A toy truck at 1:14 needs a face: a tubular guard with a pair of headlamps, for looks only. Datum: midway between the two mounting pegs, on their shoulders; x forward, y sideways, z up.

- Pegs: at y = ±7, pointing forward from shoulders at x = 0. They are 2.6 mm thick for 4.5 mm, then carry a 2.7 mm ring, and end at x = 5.6.
- The guard must snap on from the front by hand and not rattle or pull off.
- It must match the truck's cage, which is made of round bars 2.8 mm across.
- The lamps don't light and have no wires.
- It takes knocks when the truck rolls over or falls from 0.7 m.
- A child can reach it: no sharp points and no loose small pieces.
- 60,000 a year.

Bars and lamps are one PP moulding, so no lens or bezel can come loose. PP also gives when the truck lands on its nose.

Everything faces forward. The mould opens along x, with a parting line that follows the round bars, and needs no slides.

The lamps are 13 mm discs centred on the pegs, so the mounting sits inside them. Each is hollow behind, with a 4.6 mm boss whose hole is 2.52 mm for the 4.5 mm grip and then opens to 2.9 mm. It runs out through the lamp's face, where it shows as a small round hole in the middle. The peg presses in, and its ring springs out behind the grip.

Cross bars above and below run into both lamp rims and tie them together. At each side three bars form a triangle out to a raised ear, which keeps the ear from folding. Small square recesses, 0.6 mm deep, draw a stone guard on each lamp.

CAD program (build123d, mm):

```python
"""Nose guard, drawn in the truck's frame: the brief's datum lies at x = 88, y = 0, z = 127."""

import math
from build123d import *

DRAFT = 1.0
RIB_DRAFT = 0.6
LEAD_IN = 0.3
BOSS_D = 4.6
PEG_PRESS = 0.08
BAR_D = 2.8
NODE_D = 3.3
PEG_D = 2.6
GUARD_PEG_L = 4.5
GUARD_X, GUARD_BACK, LAMP_Y, LAMP_D, LAMP_Z = 92, 88, 7, 13, 127
GUARD_NODES = {"ear": (90.5, 29, 140.5), "shoulder": (GUARD_X, 19, 134.5), "corner": (GUARD_X, 14, 120)}
PLAN, SIDE, END = Plane.XY, Plane.XZ, Plane.YZ  # sketches in (x, y), (x, z), (y, z); heights are then z, y, x
CORES = []  # every pocket and hole that has been cut, with the way it opens: the steel of its mould


def outline(points, r=0):
    area = sum(a[0] * b[1] - b[0] * a[1] for a, b in zip(points, [*points[1:], points[0]]))
    with BuildSketch() as sketch:
        Polygon(*(points if area > 0 else points[::-1]), align=None)
        if r:
            fillet(sketch.vertices(), r)
    return sketch.sketch


def oblong(x0, x1, y0, y1, r=0):
    return outline([(x0, y0), (x1, y0), (x1, y1), (x0, y1)], r)


def discs(d, *spots):
    with BuildSketch() as sketch:
        with Locations(*(spots or [(0, 0)])):
            Circle(d / 2)
    return sketch.sketch


def drafted(sketch, a, b, on=PLAN, draft=DRAFT, edge=0):
    """The sketch at height a, extruded to b: it narrows by the draft, and its far edge is rounded."""
    a, b = (-a, -b) if on is SIDE else (a, b)
    solids = []
    for face in sketch.faces():
        face = face if face.normal_at().Z > 0 else -face
        solid = Solid.extrude_taper(face, (0, 0, abs(b - a)), draft) if draft else Solid.extrude(face, (0, 0, abs(b - a)))
        if edge:
            solid = solid.fillet(edge, solid.faces().sort_by(Axis.Z)[-1].edges())
        solids.append(on.offset(a).location * (solid if b > a else solid.mirror(Plane.XY)))
    return solids


def revolved(profile, at=(0, 0), on=PLAN):
    """A profile of (radius, height), turned about the normal through at."""
    face = Face(Wire.make_polygon([(r, 0, -h if on is SIDE else h) for r, h in profile]))
    return on.location * Pos(*at) * Solid.revolve(face, 360, Axis.Z)


def cut(solids, a, b, on=PLAN):
    """Takes away solids that open at height a."""
    CORES.extend((solid, on.z_dir * math.copysign(1, b - a if on is SIDE else a - b)) for solid in solids)
    add(solids, mode=Mode.SUBTRACT)


def pad(sketch, a, b, on=PLAN, draft=DRAFT, edge=0):
    add(drafted(sketch, a, b, on, draft, edge))


def rib(sketch, root, tip, on=PLAN):
    pad(sketch, root, tip, on, RIB_DRAFT)


def pocket(sketch, mouth, floor, on=PLAN, draft=DRAFT, edge=0):
    cut(drafted(sketch, mouth, floor, on, draft, edge), mouth, floor, on)


def bore(d, spots, mouth, floor, on=PLAN, lead=LEAD_IN):
    """Holes with a lead-in at the mouth."""
    entry = [(d / 2 + lead, mouth), (d / 2, mouth + math.copysign(lead, floor - mouth))] if lead else [(d / 2, mouth)]
    cut([revolved([(0, mouth), *entry, (d / 2, floor), (0, floor)], at, on) for at in spots], mouth, floor, on)


def peg_hole(d, spots, mouth, grip, far, on=PLAN):
    """The hole for a pressed peg with a ring, opened out behind its grip."""
    bore(d - PEG_PRESS, spots, mouth, mouth + grip, on, 0.2)
    bore(d + 0.3, spots, far, mouth + grip, on, 0)


def bar(a, b, d=BAR_D, short=0.0):
    way = (Vector(b) - Vector(a)).normalized()
    return Solid.make_cylinder(d / 2, (Vector(b) - Vector(a)).length - 2 * short, Plane(Vector(a) + way * short, z_dir=way))


def flipped(point, way):
    return point[0], way * point[1], point[2]


def guard_bars():
    ear, shoulder, corner = GUARD_NODES.values()
    return [(flipped(a, way), flipped(b, way)) for a, b in ((corner, ear), (ear, shoulder), (shoulder, corner)) for way in (1, -1)] + [(node, flipped(node, -1)) for node in (shoulder, corner)]


def lattice(bars):
    """Round bars that meet in ball nodes."""
    add([Pos(*node) * Rot(17, 29, 0) * Solid.make_sphere(NODE_D / 2) for node in sorted({node for ends in bars for node in ends})])
    for k, (a, b) in enumerate(bars):
        add(bar(a, b, BAR_D - 0.02 * (k % 3), 0.5))


face, lamps = GUARD_X + 3, [(LAMP_Y, LAMP_Z), (-LAMP_Y, LAMP_Z)]
with BuildPart() as guard:
    lattice(guard_bars())
    pad(discs(LAMP_D, *lamps), GUARD_X, face, END, 3, 0.8)
    pad(discs(LAMP_D, *lamps), GUARD_X, GUARD_BACK + 1, END, 3)
    pocket(discs(LAMP_D - 2.8, *lamps), GUARD_BACK + 1, face - 1.8, END)
    rib(discs(BOSS_D, *lamps), face - 1.5, GUARD_BACK, END)
    peg_hole(PEG_D, lamps, GUARD_BACK, GUARD_PEG_L, face, END)
    for y, z in lamps:  # stone guards
        cells = [(y + 2.2 * (i - 1.5), z + 2.2 * (k - 1.5)) for i in range(4) for k in range(4) if (i in (1, 2)) != (k in (1, 2))]
        pocket(Sketch([oblong(u - 0.7, u + 0.7, v - 0.7, v + 0.7).face() for u, v in cells]), face, face - 0.6, END, 0)

result = guard.part
```
